A front leg of our drone has to stand under an arm joint, where the body's deck is too thin to hold it. We need the piece between them.

Take the midpoint between the arm's two M4 bolts as datum, with x along the arm. The bolts come down through the arm, a 20 mm square tube, and through the deck under it at x = ±30.5, y = 0, and their lock nuts (7 mm across flats) close under your piece. The leg is a 12 mm round post with its axis at (0, 9) and an M5 thread 13 mm deep in its top end. Your upper face lies flat against the deck, so nothing may stand proud of it.

A landing at 0.5 m/s pushes the leg up with about 170 N. It is used outdoors, in dry weather. Make 80 a year.

The leg's screw must enter from above and finish flush, which sets the thickness. An M5 countersunk head needs a sink about 3 mm deep, and 4.76 mm plate leaves 1.8 mm of straight hole under it. An M5 × 16 screw then reaches 11 mm into the leg.

I choose 7075-T6, laser-cut, then drilled and countersunk, tumbled and anodised. The outline is a flat triangle of 75 × 27 mm. Its ends leave 4.9 mm of metal around the 4.2 mm bolt holes. The middle swells out to y = 20 so that metal surrounds the 11.2 mm countersink. The leg pushes the plate against the deck. Most of the landing load goes up close around the leg, where the edge of the arm's tube backs the deck.

The model, in build123d:

```python
"""Leg plate. Leads a front leg's load through the deck into the arm's tube."""

from build123d import *

CLOSE_M5 = 5.3
SINK_M5 = 11.2
LEG_PLATE, LEG_PLATE_R, LEG_OFFSET = 4.76, (7, 11), 9  # the arm's two bolts hold the plate, and the front leg stands under it
FRONT_BOLTS = (437, 498)
BOLT_HOLE = 4.2
UP = (0, 0, 1)


def both(points):
    """Each point and its twin across x = 0."""
    return [(side * p[0], *p[1:]) for p in points for side in (-1, 1)]


def mirrored(half):
    return [*half, *[(-x, y, r) for x, y, r in reversed(half)]]


def rounded(corners):
    """A polygon of corners (x, y, radius)."""
    with BuildSketch() as outline:
        Polygon(*[corner[:2] for corner in corners], align=None)
        for x, y, radius in corners:
            fillet(outline.vertices().sort_by_distance((x, y, 0))[0], radius)
    return outline.sketch


LEG_POINTS = both([((FRONT_BOLTS[1] - FRONT_BOLTS[0]) / 2, 0)])


def leg_plate_outline():
    (half, _), (end, middle) = LEG_POINTS[1], LEG_PLATE_R
    with BuildSketch() as outline:
        add(rounded(mirrored([(half + end, -end, end - 1), (half + end, end - 1, end - 1), (middle, LEG_OFFSET + middle, middle)])))
    return outline.sketch


with BuildPart() as plate:
    extrude(leg_plate_outline(), LEG_PLATE, dir=UP)
    with Locations(*LEG_POINTS):
        Hole(BOLT_HOLE / 2)
    with Locations((0, LEG_OFFSET, LEG_PLATE)):
        CounterSinkHole(CLOSE_M5 / 2, SINK_M5 / 2, counter_sink_angle=90)

result = plate.part
```
